Under a cyclone, a short round collar hands the wood chips to two chutes, one to each side. This part closes the collar's lower end round the chutes' mouths. Sizes are from the centre of its underside.

- Above: the collar, 410 mm outside, 1.2 mm sheet.
- Below: two chutes in 1.2 mm sheet, mirror images that meet on the vertical plane through the centre. Each is a cone whose axis leans 54.5° from upright and crosses the underside 97 mm beyond the centre, on the side away from its own drum. Its outer radius there, square to the axis, is 191 mm, and it widens upward by 4° a side.
- Through the middle: a 3 mm steel flap that shares the chips between the drums. It hangs in the plane where the chutes meet, from a spindle 89 mm above the underside, and reaches 33 mm below it. It is 310 mm wide at the underside, and swings 16° to each side.
- Airtight at 5 kPa suction.
- As little level surface as possible, since chips lie on it.
- 200 a year.

The chutes' outline isn't round, so something flat has to fill what is left of the collar. A laser-cut disc of 2 mm steel sheet does it, 410 mm across like the collar, welded to the collar above and the chutes below, then powder coated.

There is one opening, not two. The chutes meet on the centre plane and leave no bridge for chips to lie on. The flap needs that too: fully swung, it passes the rim with 13 mm to spare at each end, measured level. Each half of the opening is the cone's own section at the underside, taken 2.4 mm inside its outer surface. That is twice the chute's sheet, so the chute's edge stands fully on the plate, with about one more sheet thickness inside it.

The opening is about 398 mm long toward the drums and 349 mm wide. What remains is a narrow rim, as the chutes are narrower than the collar: 6 mm at the drum ends, 31 mm at the centre plane, and at most 39 mm, some 65 mm to either side of that plane. Some chips will rest on those two crescents, which is harmless.

The part in CadQuery (millimetres):

```python
"""Outlet floor. The origin is the centre of its upper face, 2 mm above the brief's datum."""

from math import cos, radians, tan
import cadquery as cq

DUCT_T = 1.2
FAN_T = 2
PLATE_T = 4
THROAT_D, THROAT_Z = 410, 1673
NECK_H, DRUM_Y, CHUTE_Z, CHUTE_LEAN, CHUTE_FLARE = 113, 360, 1228, 54.5, 4  # the axes of chute and spout cross at CHUTE_Z
HOSE_D = 305
SPOUT_D = HOSE_D - 2  # the hose slips on
COLLAR_Z = THROAT_Z - PLATE_T - NECK_H
FLARING = radians(CHUTE_FLARE)
CHUTE = cq.Location((DRUM_Y, 0, CHUTE_Z), (0, 1, 0), -CHUTE_LEAN)
CHUTE_ENDS = [(SPOUT_D / 2 / cos(FLARING) + z * tan(FLARING), z) for z in (-SPOUT_D / 3, 2 * DRUM_Y - SPOUT_D / 3)]  # (r, z)


def chute_body(less=0):
    (r0, z0), (r1, z1) = CHUTE_ENDS
    return cq.Solid.makeCone(r0 - less, r1 - less, z1 - z0, cq.Vector(0, 0, z0), cq.Vector(0, 0, 1))


# Closes the collar round the two chutes
chute = chute_body(2 * DUCT_T).moved(cq.Location((0, 0, FAN_T - COLLAR_Z)) * CHUTE)
half_plane = cq.Face.makePlane(THROAT_D, THROAT_D, cq.Vector(THROAT_D / 2, 0, 0), cq.Vector(0, 0, 1))
mouth = half_plane.intersect(chute).Faces()[0]
opening = cq.Workplane(obj=cq.Solid.extrudeLinear(mouth, cq.Vector(0, 0, -FAN_T)))

result = (
    cq.Workplane("XY")
    .circle(THROAT_D / 2)
    .extrude(-FAN_T)
    .cut(opening, clean=False)
    .cut(opening.mirror("YZ"), clean=False)
)
```
